Each wheel of a small toy robot needs a shaft that carries 40 mN m from a gear to the wheel and holds the wheel against a 90 N outward pull. From the robot's middle plane outward it meets a plastic bearing from 0 to 15.25 mm, 3.15 mm at its narrowest; a nylon gear with a 3.42 mm bore from 23.9 to 29.3 mm; an acetal bearing from 30.65 to 39.5 mm, 3.65 mm at its narrowest and 3.84 mm at its inner face; and a wheel hub with a blind 2.96 mm bore from 40 to 47.5 mm. The gear is fitted first, the shaft then enters the outer bearing from inside, and the wheel is pressed on last, against the opposite wheel's shaft beyond the middle plane; 400,000 are made a year.

The wheel's seat has to grip, yet pass through the outer bearing first. The shaft is therefore stepped: 3.5 mm at gear and journal, 3 mm at both ends. A knurl raises the wheel seat to about 3.2 mm, which still clears the 3.65 mm bore.

A collar, 5.2 mm across and 1.2 mm thick, stops the gear at 29.3 mm. It also takes the 90 N pull on the bearing's inner face, at about 14 MPa on the acetal, with 0.15 mm of end play. The shaft starts 0.15 mm from the middle plane, so the two shafts meet when the wheels are pressed on, and the gearbox is spared that force.

Torque is a light load: 40 N mm on 3 mm gives 7.5 MPa. Soft heading steel is enough, and it suits forming the reduced ends and the collar from wire without chips. Both seats are knurled, and nickel plating protects the steel.

The model, in build123d:

```python
"""Axle. The two axles meet end to end, so that the wheels are pressed on against each other.

The rolled knurls on the gear's and the wheel's seats, 0.2 mm larger across than the plain shaft, aren't drawn.
"""

import math
from build123d import *

WHEEL_HUB_X = 40
AXLE_D = 3
JOURNAL_D = 3.5
AXLE_END = 47.5
AXLE_CHAMFER = 0.3
AXLE_COLLAR_D, AXLE_COLLAR_T = 5.2, 1.2
END_PLAY = 0.15
OUTPUT_Z = 23.9
OUTPUT_L = 5.4
AXLE_COLLAR_Z = OUTPUT_Z + OUTPUT_L


def tan(degrees):
    return math.tan(math.radians(degrees))


def axle_profile():
    """From the middle of the robot outward: pilot, the gear's seat, collar, journal and the wheel's seat."""
    r, journal, collar, c = AXLE_D / 2, JOURNAL_D / 2, AXLE_COLLAR_D / 2, AXLE_CHAMFER
    cone, z0, z1 = (journal - r) / tan(30), AXLE_COLLAR_Z, AXLE_COLLAR_Z + AXLE_COLLAR_T
    return [(0, END_PLAY), (r - c, END_PLAY), (r, END_PLAY + c), (r, OUTPUT_Z - cone), (journal, OUTPUT_Z), (journal, z0),
            (collar - 0.2, z0), (collar, z0 + 0.2), (collar, z1 - 0.2), (collar - 0.2, z1), (journal, z1),
            (journal, WHEEL_HUB_X - cone), (r, WHEEL_HUB_X), (r, AXLE_END - c), (r - c, AXLE_END), (0, AXLE_END)]


with BuildPart() as axle:
    with BuildSketch(Plane.XZ):
        Polygon(*axle_profile(), align=None)
    revolve(axis=Axis.Z)

result = axle.part
```
